- Carries one phase of a 12 kV, 630 A indoor breaker through its earthed lid and enters the cubicle's spout, 80 mm clear. Air up to 40 °C; 75 kV impulse.
- Datum: lid underside, on the axis. The lid is 4.8 mm thick, with a 71 mm hole and four 6.6 mm holes at ±36 mm.
- Conductor: copper, 25.4 mm across, from 84 mm below to 172 mm above. It has a 21.4 mm waist at the lid and flats 22 mm apart from 60 to 90 mm. Bolts are tightened into both ends.
- Plug-in contact on its upper end: 54.5 mm across, at 146–211 mm, may shift 1.5 mm aside.
- Below, an insulating sheet with a 68 mm hole lies 18 mm under the lid. A rubber boot grips the lowest 7 mm, 40 mm across.
- Fault load: phases 120.6 mm apart push sideways with 2×10⁻⁷ × 62,500²/0.1206 = 6.5 kN/m.
- 900 a year.

Only 23 mm separates the conductor from the edge of the lid's hole, far too little air for 75 kV. So the conductor is cast into epoxy, with at least 22 mm of resin round it where it passes the lid.

- The resin fills the conductor's waist and flats, which hold it against pull and bolt torque.
- The body is 70 mm across: it passes the lid and leaves 5 mm all round in the spout. At the lid the fault bends it with 6.5 N/mm × 212²/2 = 146 N·m, about 4.3 MPa.
- A 58 mm well surrounds the plug-in contact. Shifted 1.5 mm, the contact still clears the wall by 0.25 mm. The rim stands 6 mm above it.
- The 92 mm square flange bears under the lid. Its four pockets for threaded inserts are 13 mm deep, which leaves 5 mm of resin below them.
- Four sheds, 66 mm across, lengthen the surface path to the lid to about 210 mm and pass the sheet's hole. Below them the tail stays plain for the boot.

The part in FreeCAD (millimetres):

```python
"""Bushing."""

import FreeCAD as App
import Part
from FreeCAD import Vector
import math


def grid(xs, ys):
    return [(x, y) for x in xs for y in ys]


def both(half):
    return -half, half


T8 = 7.94
BAR25 = 25.4
GASKET_T = 2
TANK_Z = (160, 650)
LID_Z = TANK_Z[1] + GASKET_T
BUSHING_D, BUSHING_TOP = 70, 869
BUSHING_FLANGE, BUSHING_FLANGE_T = 92, 18
BUSHING_SCREWS = grid(both(36), both(36))
INSERT_D, INSERT_H = 10, 13
TAIL_R, TAIL_SHED_R, TAIL_SHED_ZS = 20, 33, (-72, -58, -44, -30)  # 210 of creepage under the lid
CONDUCTOR_FLATS = (22, 60, 90)  # key it in the resin against the bolts' torque
WELL_Z, SOCKET_Z = 795, 824  # the floor of the bushing's well and the conductor's end
BRIDGE_Z = 560  # underside of the copper bar that is bolted to the conductor's lower end, from the floor
CONDUCTOR_Z = BRIDGE_Z + T8


def outline(points):
    """A face in XZ through corners (x, z), or (x, z, radius) where they are rounded."""
    corners = [Vector(p[0], 0, p[1]) for p in points]
    starts, ends, arcs = [], [], []
    for i, p in enumerate(points):
        corner = corners[i]
        if len(p) == 2:
            starts.append(corner)
            ends.append(corner)
            arcs.append(None)
            continue
        radius = p[2]
        back = (corners[i - 1] - corner).normalize()
        ahead = (corners[(i + 1) % len(corners)] - corner).normalize()
        half = back.getAngle(ahead) / 2
        tangent = radius / math.tan(half)
        middle = corner + (back + ahead).normalize() * (radius / math.sin(half) - radius)
        starts.append(corner + back * tangent)
        ends.append(corner + ahead * tangent)
        arcs.append(Part.Arc(starts[-1], middle, ends[-1]).toShape())
    edges = []
    for i, arc in enumerate(arcs):
        edges.append(Part.LineSegment(ends[i - 1], starts[i]).toShape())
        if arc:
            edges.append(arc)
    return Part.Face(Part.Wire(edges))


def turned(profile):
    """Revolves corners (radius, z) about Z."""
    return outline(profile).revolve(Vector(0, 0, 0), Vector(0, 0, 1), 360)


def flats(across, z0, z1):
    """Two flats that face along X."""
    return [Part.makeBox(60 - across / 2, 120, z1 - z0, Vector(x, -60, z0)) for x in (-60, across / 2)]


def sheds(core, rim, places):
    """Corners of a profile that runs toward +Z."""
    return [p for z in places for p in [(core, z - 3), (rim, z - 2, 1.5), (rim, z + 2, 1.5), (core, z + 3)]]


def conductor():
    """Its waist and flats key it in the resin."""
    r, z0, z1 = BAR25 / 2, CONDUCTOR_Z - LID_Z, SOCKET_Z - LID_Z
    bar = turned([(0, z0), (r, z0, 0.5), (r, -10), (r - 2, -6), (r - 2, 6), (r, 10), (r, z1, 2), (0, z1)])
    return bar.cut(flats(*CONDUCTOR_FLATS))


r, top, floor, tail = BUSHING_D / 2, BUSHING_TOP - LID_Z, WELL_Z - LID_Z, CONDUCTOR_Z + 1 - LID_Z
body = turned([(0, tail), (TAIL_R, tail, 2), *sheds(TAIL_R, TAIL_SHED_R, TAIL_SHED_ZS), (TAIL_R, -BUSHING_FLANGE_T),
               (r, -BUSHING_FLANGE_T), (r, top, 2.5), (r - 6, top, 2), (r - 6, floor, 3), (0, floor)])

flange = Part.makeBox(BUSHING_FLANGE, BUSHING_FLANGE, BUSHING_FLANGE_T,
                      Vector(-BUSHING_FLANGE / 2, -BUSHING_FLANGE / 2, -BUSHING_FLANGE_T))
flange = flange.makeFillet(10, [e for e in flange.Edges if e.BoundBox.ZLength > BUSHING_FLANGE_T / 2])

part = body.fuse(flange).removeSplitter()
part = part.cut(conductor())
part = part.cut([Part.makeCylinder(INSERT_D / 2, INSERT_H, Vector(x, y, -INSERT_H)) for x, y in BUSHING_SCREWS])

result = part
Part.show(result)
```
